The barrel of a drone's zoom camera is closed at the back by this part, which customers grip and which must keep dust off the video board behind the camera frame. Distances run rearward from the frame's back face: the barrel's shells, 65.4 mm across, end at -2 and continue to 0.5 as a spigot 61.6 mm across, with six small ribs tapering from 62.4 to 62.2; M2 threads in the frame lie 23 mm to either side of the axis; and the board, 38 mm square, ends at 6 mm with components on its back. As the camera tilts about an axis 44 mm ahead of the frame's back, nothing may swing beyond 62 mm from that axis, where other parts stand. The use is outdoors in dry weather at -10 to 40 °C, with 1,000 made a year.

A domed shell at 1,000 a year justifies a mould, and PC-ABS takes knocks in the cold. The wall is 1.5 mm at the dome and the rim, but thins to 0.9 mm at the inner end of the mouth, 1.1 mm behind the frame's back face, where the outside already tapers. So short a thin band still fills in the mould.

The outside carries on from the barrel at 65.4 mm, tapers, and ends in a shallow dome 15.5 mm behind the frame. Its rounded edge is the furthest point, 61.0 mm from the tilt axis. On the centre line 8 mm remain behind the board.

The mouth slips over the spigot and narrows from 62.3 to 62.1 mm, so the six ribs just touch and centre it. A 0.3 mm seam shows outside.

Two wells run from the dome down to the frame. Each is a 6.6 mm boss, with 4.4 mm of room for the screw's head and 1.5 mm of floor under it. Short screws therefore do, and the cap is clamped on metal. The wells have 1 degree of draft; the tapered outside releases by itself.

The model, in FreeCAD:

```python
"""Rear cap. x runs rearward along the barrel's axis, and the frame's back face is at x = 27."""

from math import hypot, radians, sqrt, tan

import FreeCAD as App
import Part
from FreeCAD import Vector

BARREL = ((-47.5, 33.2), (-12, 36.8), (25, 32.7))  # an arc through these (x, radius)
SHELL_WALL = 1.5
ROOT_R = 0.4
REAR_SPIGOT = (2.5, 30.8)
CAP_PLAY = 0.25
REAR_SHOULDER, REAR_CROWN, REAR_EDGE_R, REAR_SEAM = (36.5, 29.8), 42.5, 4, 0.3
FRAME_REAR_X = 27
WELL_R = 3.3
WELL_L = 17
REAR_SCREW_Y = 23


def line(start, end):
    return Part.LineSegment(start, end).toShape()


def arc(centre, start, end):
    """The shorter arc about centre from start to end."""
    radius = (start - centre).Length
    middle = centre + (start + end - centre * 2).normalize() * radius
    return Part.Arc(start, middle, end).toShape()


def section(points):
    """Half section of a turned piece, from (radius, z)."""
    corners = [Vector(r, 0, z) for r, z in points]
    return Part.Face(Part.makePolygon(corners + corners[:1]))


def screw_well(length):
    """Outside of a moulded boss and the room for an M2 screw in it, as (radius, z) from the boss's end; 1 degree of draft."""
    lean = length * tan(radians(1))
    return ([(0, 0), (WELL_R, 0), (WELL_R + lean, length), (0, length)],
            [(0, 0), (1.2, 0), (1.2, SHELL_WALL), (2.2, SHELL_WALL), (2.2 + lean, length), (0, length)])


def wells(places, length, skin):
    """The bosses, cut off inside the skin, and the screws' rooms."""
    boss, room = (section(p).revolve(Vector(0, 0, 0), Vector(0, 0, 1), 360) for p in screw_well(length))
    return ([boss.transformed(place.toMatrix()).common(skin) for place in places],
            [room.transformed(place.toMatrix()) for place in places])


def well_roots(edges, places):
    """Where the bosses meet the wall."""
    roots = []
    for e in edges:
        if e.Degenerated or not isinstance(e.Curve, Part.BSplineCurve):
            continue
        middle = e.valueAt((e.FirstParameter + e.LastParameter) / 2)
        local = [p.inverse().multVec(middle) for p in places]
        if any(WELL_R < hypot(q.x, q.y) < WELL_R + 0.5 for q in local):
            roots.append(e)
    return roots


REAR_WELLS = [App.Placement(Vector(FRAME_REAR_X, y, 0), App.Rotation(Vector(0, 1, 0), 90))
              for y in (-REAR_SCREW_Y, REAR_SCREW_Y)]


def rear_body(inset):
    x0, r0 = BARREL[2][0] + REAR_SEAM, BARREL[2][1]
    (x1, r1), crown = REAR_SHOULDER, REAR_CROWN - inset
    edge = Vector(x1 - 0.8 * inset, r1 - 0.8 * inset, 0)
    foot, top = Vector(x0, 0, 0), Vector(crown, 0, 0)
    if inset < SHELL_WALL:
        corner = Vector(x0, r0 - inset, 0)
    else:
        rim = Vector(x0, REAR_SPIGOT[1] + CAP_PLAY + 0.1, 0)
        corner = Vector(x0 + REAR_SPIGOT[0] + 0.3, REAR_SPIGOT[1] + CAP_PLAY, 0)
    along = (edge - corner).normalize()
    inward = Vector(along.y, -along.x, 0)

    # the dome is square to the axis at the crown and runs through the edge
    depth = crown - edge.x
    dome_r = (depth ** 2 + edge.y ** 2) / (2 * depth)
    dome_centre = Vector(crown - dome_r, 0, 0)

    # rounding between the side and the dome
    edge_r = REAR_EDGE_R - inset
    offset = corner + inward * edge_r - dome_centre
    b = offset.dot(along)
    run = -b + sqrt(b ** 2 - offset.dot(offset) + (dome_r - edge_r) ** 2)
    edge_centre = dome_centre + offset + along * run
    on_side = edge_centre - inward * edge_r
    on_dome = dome_centre + (edge_centre - dome_centre).normalize() * dome_r

    profile = [line(foot, top), arc(dome_centre, top, on_dome), arc(edge_centre, on_dome, on_side)]
    if inset < SHELL_WALL:
        profile += [line(on_side, corner), line(corner, foot)]
    else:
        before = (corner - rim).normalize()
        setback = ROOT_R * tan(before.getAngle(along) / 2)
        start, end = corner + along * setback, corner - before * setback
        profile += [line(on_side, start), arc(start + inward * ROOT_R, start, end), line(end, rim), line(rim, foot)]
    return Part.Face(Part.Wire(profile)).revolve(Vector(0, 0, 0), Vector(1, 0, 0), 360)


skin = rear_body(0.7)
bosses, rooms = wells(REAR_WELLS, WELL_L, skin)
cap = rear_body(0).cut(rear_body(SHELL_WALL))
cap = cap.fuse(bosses)
cap = cap.cut(rooms)
cap = cap.makeFillet(ROOT_R, well_roots(cap.Edges, REAR_WELLS))

result = cap
Part.show(result)
```
